At the stern of a fire robot's hull a leaning plate closes the gap below the hatch and carries the hinges of a heavy lid. One per robot, 60 a year. Datum: x forward from mid-wheelbase, y from the centre plane, z from the ground.

- Outer face from x −660, z 430 to x −700, z 346.
- Side walls' inner faces at y ±255.
- Above: hatch frame, underside at z 430. Below: the belly's upright plate, top edge at z 343.7, outer face at x −700.
- Two hinge lugs, 10 mm thick, at y ±190, meet the outer face from z 372 to 424. Their pins are at x −682, z 440; each may carry 2.5 kN vertically and 0.7 kN rearward.
- The lid's stops touch the face at y ±201, z 392 to 404, when it is fully open.
- All seams must keep water out.

The lugs decide the thickness. At the middle of its seam each one brings 2.5 × 7 + 0.7 × 42 = 47 N m. Over the 58 mm seam that is a push of about 0.82 kN at the lug's foot, 29 mm from the plate's lower edge. The plate spans 93 mm, so it bends with 0.82 × 29 × 64/93 = 16 N m. A strip 60 mm wide and 5 mm thick sees about 66 MPa, so 5 mm of S235 is enough without ribs.

The plate is a laser-cut rectangle, 510 × 93 mm, with no holes and no bends. Its edges stay square. As it leans, its lower inner corner comes down almost onto the belly's edge, and a groove opens outward to 2.3 mm. The weld goes into that groove from outside. The top edge meets the hatch frame along its outer corner.

The model, in build123d:

```python
"""Tail plate."""

from build123d import *

HULL_Y, HULL_T, PLATE_T = 260, 5, 4
INNER_Y = HULL_Y - HULL_T
SHEER_Z = 346
STERN_X = -700
RIM_Z = 434
HATCH_X0 = -660


def outline(points, plane=Plane.XY):
    """A polygon; a third number rounds that corner."""
    with BuildSketch(plane) as sketch:
        with BuildLine():
            Polyline(*[p[:2] for p in points], close=True)
        make_face()
        for p in points:
            if len(p) > 2:
                fillet(sketch.vertices().sort_by_distance((*p[:2], 0))[0], p[2])
    return sketch.sketch


def beside(path, t):
    """The polyline that runs t to the left of path."""
    ways = [Vector(b[0] - a[0], b[1] - a[1]).normalized() for a, b in zip(path, path[1:])]
    lefts = [Vector(-w.Y, w.X) for w in ways]
    moves = [lefts[0], *((a + b) / (1 + a.dot(b)) for a, b in zip(lefts, lefts[1:])), lefts[-1]]
    return [(p[0] + t * m.X, p[1] + t * m.Y) for p, m in zip(path, moves)]


TAIL_LINE = [(HATCH_X0, RIM_Z - PLATE_T), (STERN_X, SHEER_Z)]

with BuildPart() as tail:
    extrude(outline(TAIL_LINE + beside(TAIL_LINE, HULL_T)[::-1], Plane.XZ), INNER_Y, both=True)

result = tail.part
```
